A small robot drips thinned wood glue onto a bed of sawdust. This part is the outlet under its tank.

- Datum: the flat underside of the feed pipe, on which the part seats.
- Above the datum: an M6 x 1 female thread 6.8 mm long, in a hole 9.5 mm deep that leads into a 5 mm bore.
- Below the datum: a round well, 18.5 mm across, open at the robot's keel. The outlet must lie level with the keel, 12 mm below the datum.
- Flow: up to 100 ml/min. Grains up to 0.5 mm must pass.
- It is taken out for cleaning with a socket wrench and must not rust in water-based glue.
- Ten a year.

The part has to screw in, seal, pass grains and come out again often. I turn it from 12 mm hexagon brass bar, which cuts freely and does not rust, and the bar's own flats serve the wrench. The hexagon is 4 mm high and 13.9 mm over its corners, so 2.3 mm is left all round in the well for the socket's wall.

The thread ends 8 mm above the seat, short of the hole's end. A 4.7 mm relief below it lets the hexagon's face seat fully. A parallel thread does not seal by itself, so it is wrapped in PTFE tape, afresh each time the part goes back in. The bore is 3 mm, six times the largest grain, and runs straight through so that a wire can clear it. Around it the relief still has a 0.85 mm wall.

Below the hexagon the body tapers from 10 mm to a 5 mm tip, 12 mm below the seat. That leaves a rim only 1 mm wide for glue to cling to.

The model, in OpenSCAD:

```openscad
// Nozzle.

$fn = 96;

HEX_AF = 12;
KEEL_Z = 24;
FLOOR_Z = 39;
STANDPIPE_SOCKET = 3;
NOZZLE_THREAD = 6;
NOZZLE_THREAD_L = 8;
NOZZLE_RELIEF_D = 4.7;
NOZZLE_RELIEF_L = 2;
NOZZLE_Z = FLOOR_Z - STANDPIPE_SOCKET;  // it screws into the standpipe's foot, and its tip is flush with the keel
NOZZLE_HEX_H = 4;
NOZZLE_L = NOZZLE_Z - KEEL_Z;
NOZZLE_CONE_D = 10;
NOZZLE_TIP_D = 5;
NOZZLE_BORE = 3;

eps = 0.01;

r = NOZZLE_THREAD / 2;
bore = NOZZLE_BORE / 2;
tip = NOZZLE_TIP_D / 2;

// A half section of (radius, z) points, revolved about z.
module turned(outline) {
    rotate_extrude() polygon(outline);
}

module nozzle() {
    intersection() {
        translate([0, 0, -NOZZLE_L - eps])
            cylinder(r = HEX_AF / 2 / cos(30), h = NOZZLE_L + NOZZLE_THREAD_L + 2 * eps, $fn = 6);
        turned([
            [bore, -NOZZLE_L],
            [tip, -NOZZLE_L],
            [NOZZLE_CONE_D / 2, -NOZZLE_HEX_H],
            [HEX_AF, -NOZZLE_HEX_H],
            [HEX_AF, 0],
            [NOZZLE_RELIEF_D / 2, 0],
            [NOZZLE_RELIEF_D / 2, NOZZLE_RELIEF_L],
            [r, NOZZLE_RELIEF_L],
            [r, NOZZLE_THREAD_L - 1],
            [r - 1, NOZZLE_THREAD_L],
            [bore, NOZZLE_THREAD_L]
        ]);
    }
}

nozzle();
```
